Background: a robot's joint encoders keep their position on a 3.6 V battery while the mains is off. The battery must be changed from outside, with the connector panel left shut. Design the piece that carries the battery and closes its opening.

- Panel: 5 mm steel with a 90 × 42 mm window, and M4 threads 52 mm to each side of the window's centre on the long axis.
- A gasket, 1.6 mm thick when squeezed, lies between.
- Battery: 60 × 36 × 20 mm and 75 g, with 3 mm thick lugs drilled for M4 at 37 mm to each side of the centre. It goes in through the window with its M4 × 8 screws driven from its own side.
- Room on the panel: 130 × 70 mm round the window's centre.
- Dust protection IP40, indoors.
- Quantity: 300 a year.

One flat plate can do both jobs: battery on its back, gasket round its edge. I cut it by laser from S235, drill and tap it, and paint it.

It measures 118 × 54 mm with 6 mm corners, which overlaps the window by 14 mm at the ends and 6 mm along the sides. Only two screws hold it, 104 mm apart, so it must press the gasket between them without bowing. A thin sheet would need a folded edge for that.

The 5 mm thickness also suits the battery's screws. An M4 × 8 passes the 3 mm lug and has 5 mm left, so it fills the tapped hole and ends flush with the outside. The cover's own two holes are 4.5 mm clearance holes, outside the window and over the panel's threads.

The part in CadQuery (millimetres):

```python
"""Battery cover."""

import cadquery as cq

CLEAR = {3: 3.4, 4: 4.5, 5: 5.5, 6: 6.6, 8: 9, 10: 11, 12: 13.5, 16: 17.5, 20: 22}  # ISO 273, medium

PANEL_T = 5
BATTERY_BOLTS = [(-37, 0), (37, 0)]
BATTERY_COVER = (118, 54, 6)
BATTERY_COVER_BOLTS = [(-52, 0), (52, 0)]
BATTERY_THREADS = 4
BATTERY_COVER_HOLES = CLEAR[4]

long, wide, corner = BATTERY_COVER

result = (
    cq.Workplane("XY")
    .box(long, wide, PANEL_T, centered=(True, True, False))
    .edges("|Z")
    .fillet(corner)
    .faces(">Z")
    .workplane(origin=(0, 0, PANEL_T))
    .pushPoints(BATTERY_COVER_BOLTS)
    .hole(BATTERY_COVER_HOLES)
    .faces(">Z")
    .workplane(origin=(0, 0, PANEL_T))
    .pushPoints(BATTERY_BOLTS)
    .hole(BATTERY_THREADS)
)
```
